- The fixed journal on which a suspension arm of a tracked robot swings through 22 degrees.
- Sits between two steel plates that are to be held 58 mm apart, each with a 16.5 mm hole.
- An M16 screw runs through plates and journal and clamps them with about 28 kN.
- The arm brings two PTFE-lined bushes, 20 mm bore and 16.5 mm long. Over their flanges the arm measures 57.6 mm.
- Load from the arm: up to 2.4 kN, square to the axis.
- No grease; mud, water and hose washing; -20 to 55 °C.
- 800 a year.

Between a 16 mm screw and a 20 mm bush there is room for a wall of less than 2 mm, and that wall must carry the whole clamping force. With a 16.2 mm bore and a 19.94 mm outside, the section is 106 mm², and 72 mm² at the chamfered ends, which 28 kN presses with 388 MPa. Hardened 420 stainless steel takes that with ease. It also gives the dry bushes a hard running surface that mud and water won't rust, which a plated soft steel would lose once the plating wore through.

The length of 58 mm sets the plates' distance and leaves the arm 0.2 mm of play at each end, so the clamp can't pinch it. On the bushes, 2,400 N over 2 x 20 x 16.5 mm is 3.6 MPa, a light load for a PTFE liner. The piece is a plain turned ring with 0.3 mm chamfers, which let the bushes slide on undamaged.

The part in OpenSCAD (millimetres):

```openscad
// Pivot sleeve. The swing arm's journal, clamped between the frame plates

$fn = 96;

SLIP = 0.2;
FRAME_SCREW_D = 16;
FRAME_IN = 29;
PIVOT_BUSH = [20, 23, 16.5, 30, 1.5];
JOURNAL_D = PIVOT_BUSH[0] - 0.06;

bore = FRAME_SCREW_D + SLIP;
outside = JOURNAL_D;
length = 2 * FRAME_IN;
edge = 0.3;

module sleeve() {
    rotate_extrude()
        polygon([
            [bore / 2 + edge, 0],
            [outside / 2 - edge, 0],
            [outside / 2, edge],
            [outside / 2, length - edge],
            [outside / 2 - edge, length],
            [bore / 2 + edge, length],
            [bore / 2, length - edge],
            [bore / 2, edge]
        ]);
}

sleeve();
```
